- Fixed base of a welding robot: carries the turning reducer and takes in the floor cable.
- Datum: centre of the underside, x forward, z up.
- Pedestal: M12 threads at (±124, ±148) and (±148, ±124); 10 mm dowels at (0, ±154), 11 mm proud.
- Reducer output: face at z = 62, 152 mm spigot, nine M10 on 125 mm. Its case turns above: 176 mm across down to z = 71, 222 mm across from z = 92, with screw heads down to z = 84.
- A 50 mm cable tube on the axis.
- The turret's skirt turns from z = 132 up, and its boss over the reducer, 226 mm across, from z = 112 up.
- A 20 × 24 mm stop block, centred 131 mm to the rear, foot at z = 110; it takes 9.4 kN.
- Connector plate 232 mm to the rear, centred at z = 60.
- Battery lid, 58 × 126 mm, on a seat at z = 135, centred 195 mm to the rear, with four M4 screws; its battery board hangs into the box.
- Under the deck: the reducer's M10×1 grease inlet at (0, -46) and an M5 earth screw at (0, 46).
- Loads: 2,100 N m overturning, 1,225 N m about the axis.
- Dust and splashes; 150 a year.

This part is a deck for the reducer, a well round it and a cable room below, so one cored iron casting suits it. It never moves, so iron's weight costs nothing.

The drum is 300 mm across with 10 mm walls and ends at z = 130, 2 mm under the skirt. The deck is 22 mm thick at the reducer's screws. A 4 mm deep register centres the output, and the deck round it stays 5 mm below the turning case.

The flange is 22 mm thick, with its screws outside the drum where a key reaches them. One dowel enters a round hole and the other a slot, so a small error in their spacing doesn't jam the base.

The stop block sits in a pocket 20 mm deep, so iron takes the 9.4 kN and the block's screw only holds it down. A box with 10 mm walls at the rear opens into the cable room. An 8 mm weep hole drains the well at its lowest point.

The part in CadQuery (millimetres):

```python
"""Base."""

import math
import cadquery as cq

STOCK = 3  # machining stock on castings
DRAFT = 1.2
DOWEL_PLAY = 0.02
LEAD = 0.5  # lead-in chamfer
PITCH = {3: 0.5, 4: 0.7, 5: 0.8, 6: 1, 8: 1.25, 10: 1.5, 12: 1.75, 16: 2, 32: 1.5}  # M32: EN 60423 gland thread
TAP_DRILL = {3: 2.5, 4: 3.3, 5: 4.2, 6: 5, 8: 6.8, 10: 8.5, 12: 10.2, 32: 30.5}
CLEAR = {3: 3.4, 4: 4.5, 5: 5.5, 6: 6.6, 8: 9, 10: 11, 12: 13.5, 16: 18}
DRILL_POINT = 140
WAYS = {"+X": (1, 0, 0), "-X": (-1, 0, 0), "+Y": (0, 1, 0), "-Y": (0, -1, 0), "+Z": (0, 0, 1), "-Z": (0, 0, -1)}
CENTRE = [(0, 0)]


def on(way, x=0, y=0, z=0):
    """The plane through a point that looks one way."""
    return cq.Plane(origin=(x, y, z), xDir=(0, 1, 0) if "X" in way else (1, 0, 0), normal=WAYS[way])


def polar(radius, angle):
    return radius * math.cos(math.radians(angle)), radius * math.sin(math.radians(angle))


def circle(count, pcd, first=0):
    return [polar(pcd / 2, first + 360 * k / count) for k in range(count)]


def corners(x, y):
    return [(x, y), (-x, y), (-x, -y), (x, -y)]


J1_OUTPUT, J1_OUTPUT_PCD, J1_OUTPUT_SCREW = 152, 125, 10  # hollow, size 50C
OUTPUT_SCREWS = 9

BASE_POINTS = corners(124, 148) + corners(148, 124)
BASE_DOWEL, BASE_DOWELS = 10, [(0, 154), (0, -154)]  # the base sits on them with a hole and a slot
BASE_SIDE, BASE_CORNER, BASE_FLANGE_H = 336, 42, 22
DRUM, DRUM_H = 300, 130
BOX_X, BOX_WIDTH, BOX_H, BOX_WALL = -232, 150, 120, 10
DECK_UNDER, DECK_TOP = 40, 62  # the J1 unit's output stands on the deck
CABLE_TUBE_D, CABLE_TUBE_POINTS = 50, circle(4, 66, 45)
J1_STOP_RADIUS, STOP_BLOCK, STOP_BLOCK_SUNK = 131, (20, 24), 20  # the block is keyed in a pocket
WEEP_Z = DECK_TOP + 8.5  # drains the well at its lowest point
BOX_FACE = on("-X", BOX_X, 0, BOX_H / 2)
BOX_POINTS = corners(70, 50) + [(70, 0), (-70, 0)]
BATTERY_PAD = (58, 126)
BATTERY_WELL = (42, 100)
BATTERY_LID_POINTS = corners(20, 56)
BATTERY_X, BATTERY_Z = -195, 135
BATTERY_SEAT = on("+Z", BATTERY_X, 0, BATTERY_Z)
J1_INLET, BASE_EARTH = on("-Z", 0, -46, DECK_UNDER), on("-Z", 0, 46, DECK_UNDER)


def outline(points):
    return cq.Sketch().face(cq.Wire.makePolygon([cq.Vector(x, y) for x, y in points], close=True))


def spun(points, radius=0):
    """The solid of revolution through (diameter, z) points; radius rounds the corners off the axis."""
    half = outline([(d / 2, z) for d, z in points])
    if radius:
        half = half.vertices("not <X").fillet(radius)
    return cq.Workplane("XZ").placeSketch(half).revolve(360, (0, 0, 0), (0, 1, 0))


def rounded_box(length, width, radius, start, end, plane):
    profile = cq.Sketch().rect(length, width).vertices().fillet(radius)
    return cq.Workplane(plane).workplane(offset=start).placeSketch(profile).extrude(end - start)


def holes(plane, points, d, depth, kind="drill", sink=0, sunk=0, fine=0):
    """The room of drilled, tapped or reamed holes, with a counterbore or a fine pitch."""
    over = STOCK + 2
    pitch = fine or PITCH.get(d, 0)
    drill = {"drill": d, "tap": d - fine if fine else TAP_DRILL.get(d), "ream": round(d - 0.2, 1)}[kind]
    full = depth + {"drill": 0, "tap": 2.5 * pitch, "ream": 1}[kind]  # how deep the drill's full diameter goes
    profile = [(0, over), (sink, over), (sink, -sunk), (d, -sunk)] if sink else [(0, 1), (d, 1)]
    if kind != "drill":
        profile += [(d, -depth), (drill, -depth)]
    profile += [(drill, -full), (0, -full - drill / 2 / math.tan(math.radians(DRILL_POINT / 2)))]
    hole = spun(profile).val()
    return cq.Compound.makeCompound([hole.moved(plane.location * cq.Location((x, y, 0))) for x, y in points])


def blend(body, near, radius):
    """Rounds the edges whose middles pass a test."""
    return body.edges().filter(lambda edge: near(edge.positionAt(0.5))).fillet(radius)


def base_outer():
    """Flange, drum and connector box as cast; the parting lies under the flange."""
    half, cut = BASE_SIDE / 2, BASE_SIDE / 2 - BASE_CORNER
    flange = outline([(half, -cut), (half, cut), (cut, half), (-cut, half), (-half, cut), (-half, -cut), (-cut, -half), (cut, -half)])
    body = (
        cq.Workplane("XY", origin=(0, 0, -STOCK))
        .placeSketch(flange.vertices().fillet(14))
        .extrude(BASE_FLANGE_H + STOCK, taper=2)
        .faces(">Z").edges().fillet(4)
    )
    body = body.union(spun([(0, 0), (DRUM + 4, 0), (DRUM - 1.6, DRUM_H + STOCK), (0, DRUM_H + STOCK)]))
    body = blend(body, lambda p: abs(p.z - BASE_FLANGE_H) < 0.01 and math.hypot(p.x, p.y) < DRUM / 2 + 3, 5)

    x0, x1 = BOX_X - STOCK - 2, -100
    box = (
        cq.Workplane("XY", origin=((x0 + x1) / 2, 0, -STOCK))
        .rect(x1 - x0, BOX_WIDTH + 2.6)
        .extrude(BOX_H + STOCK, taper=DRAFT)
    )
    body = blend(body.union(box), lambda p: abs(p.z - BOX_H) < 0.01 and abs(p.y) > BOX_WIDTH / 2 - 3 and p.x < -DRUM / 2, 4)

    pad = (
        cq.Workplane("XY", origin=(BATTERY_X, 0, BOX_H - 1))
        .placeSketch(cq.Sketch().rect(BATTERY_PAD[0] + 1.6, BATTERY_PAD[1] + 1.6).vertices().fillet(8.8))
        .extrude(BATTERY_Z + STOCK - BOX_H + 1, taper=3)
    )
    body = blend(
        body.union(pad),
        lambda p: abs(p.z - BOX_H) < 0.01 and abs(p.x - BATTERY_X) < BATTERY_PAD[0] / 2 + 2 and abs(p.y) < BATTERY_PAD[1] / 2 + 2,
        3,
    )

    # the sharp inside corners where the connector box meets the flange and the drum
    return blend(
        body,
        lambda p: -half - 1 < p.x < -125 and abs(p.y) < BOX_WIDTH / 2 + 2 and -2 < p.z < BOX_H + 1
        and (p.x > -160 or p.z < BASE_FLANGE_H + 1),
        5,
    )


def base_rooms():
    """The cable room under the deck, joined to the connector box, and the well of the J1 unit above it"""
    inside, under = DRUM - 20, DECK_UNDER - STOCK
    box = rounded_box(BOX_WIDTH - 2 * BOX_WALL, BOX_H - 2 * BOX_WALL, 8, -100, 30, BOX_FACE)
    box = box.cut(cq.Workplane("XY").circle(DRUM / 2 + 1).extrude(BOX_H))
    tunnel = rounded_box(100, 52, 10, -110, -60, on("-X", BOX_X, 0, 38))
    cellar = spun([(0, -30), (inside, -30), (inside, 66), (236, 66), (190, 52), (156, under), (0, under)], radius=5)
    well = spun([(0, DECK_TOP + 4), (184, DECK_TOP + 4), (224, 78), (inside, 78), (inside, DRUM_H + 30), (0, DRUM_H + 30)], radius=5)
    stop_boss = rounded_box(DRUM / 2 - 117, 64, 6, 60, DRUM_H + STOCK, on("+Z", -(DRUM / 2 + 117) / 2))
    weep_rib = (
        cq.Workplane("XY", origin=(0, -(DRUM / 2 + 90) / 2, WEEP_Z - 12))
        .rect(24, DRUM / 2 - 90)
        .extrude(80 - (WEEP_Z - 12))
    )
    return (
        cellar.cut(weep_rib)
        .union(tunnel)
        .union(box)
        .union(rounded_box(*BATTERY_WELL, 4, -35, 25, BATTERY_SEAT))
        .union(cq.Workplane("XY", origin=(0, 0, 30)).circle(22).extrude(40))
        .union(well.cut(stop_boss))
    )


part = base_outer().cut(base_rooms())

# foot
part = (
    part
    .cut(cq.Workplane("XY", origin=(-32, 0, 0)).rect(410, 344).extrude(-STOCK - 4))
    .cut(holes(on("-Z"), BASE_DOWELS[:1], BASE_DOWEL + DOWEL_PLAY, 13, "ream"))
    .cut(cq.Workplane("XY", origin=(0, BASE_DOWELS[0][1], -2)).slot2D(BASE_DOWEL + 3, BASE_DOWEL + DOWEL_PLAY, 90).extrude(15))
)

# under
deck = on("-Z", z=DECK_UNDER)
cable_bore = spun([
    (0, DECK_UNDER - 1), (55.4, DECK_UNDER - 1), (55.4, DECK_UNDER + 1.5),
    (CABLE_TUBE_D + 2 * LEAD, DECK_UNDER + 1.5), (CABLE_TUBE_D, DECK_UNDER + 1.5 + LEAD),
    (CABLE_TUBE_D, DECK_UNDER + 28), (0, DECK_UNDER + 28),
])
part = (
    part
    .cut(cq.Workplane("XY", origin=(0, 0, DECK_UNDER)).circle(82).circle(20).extrude(-STOCK - 4))
    .cut(holes(deck, circle(OUTPUT_SCREWS, J1_OUTPUT_PCD), CLEAR[J1_OUTPUT_SCREW], 28))
    .cut(cable_bore)
    .cut(holes(deck, CABLE_TUBE_POINTS, 4, 8, "tap"))
    .cut(holes(J1_INLET, CENTRE, 10, 10, "tap", fine=1))  # a grease port, M10x1 to DIN 3852
    .cut(holes(J1_INLET, CENTRE, 5, DECK_TOP - DECK_UNDER + 1))
    .cut(holes(BASE_EARTH, CENTRE, 5, 10, "tap"))
)

# top
output_bore = spun([
    (0, DECK_TOP + 5), (J1_OUTPUT + 2 * LEAD, DECK_TOP + 5), (J1_OUTPUT + 2 * LEAD, DECK_TOP + 4),
    (J1_OUTPUT, DECK_TOP + 4 - LEAD), (J1_OUTPUT, DECK_TOP), (0, DECK_TOP),
])
part = (
    part
    .cut(cq.Workplane("XY", origin=(0, 0, DRUM_H)).circle(152).circle(114).extrude(STOCK + 4))
    .cut(output_bore)
    .cut(cq.Workplane("XY", origin=(0, -35, DECK_TOP - 2)).slot2D(28, 8, 90).extrude(4))  # from the inlet to the reducer's bore
    .cut(holes(on("+Z", z=BASE_FLANGE_H), BASE_POINTS, CLEAR[12], BASE_FLANGE_H + 4, sink=22, sunk=1.5))
    .cut(rounded_box(*STOP_BLOCK, 4, -STOP_BLOCK_SUNK, 2, on("+Z", -J1_STOP_RADIUS, 0, DRUM_H)))
    .cut(holes(on("+Z", -J1_STOP_RADIUS, 0, DRUM_H - STOP_BLOCK_SUNK), CENTRE, 8, 16, "tap"))
    .cut(cq.Workplane("XY", origin=(DRUM / 2 + 3, 0, DRUM_H - 6)).slot2D(18, 4).extrude(8))  # half of the axis's zero mark
    .cut(cq.Workplane(BATTERY_SEAT).rect(BATTERY_PAD[0] + 4, BATTERY_PAD[1] + 6).extrude(STOCK + 4))
    .cut(holes(BATTERY_SEAT, BATTERY_LID_POINTS, 4, 9, "tap"))
)

# rear
part = (
    part
    .cut(cq.Workplane(BOX_FACE).rect(160, 132).extrude(STOCK + 4))
    .cut(holes(BOX_FACE, BOX_POINTS, 4, 10, "tap"))
)

# side
part = part.cut(holes(on("-Y", 0, -DRUM / 2 - 1, WEEP_Z), CENTRE, 8, 62))

result = part
```
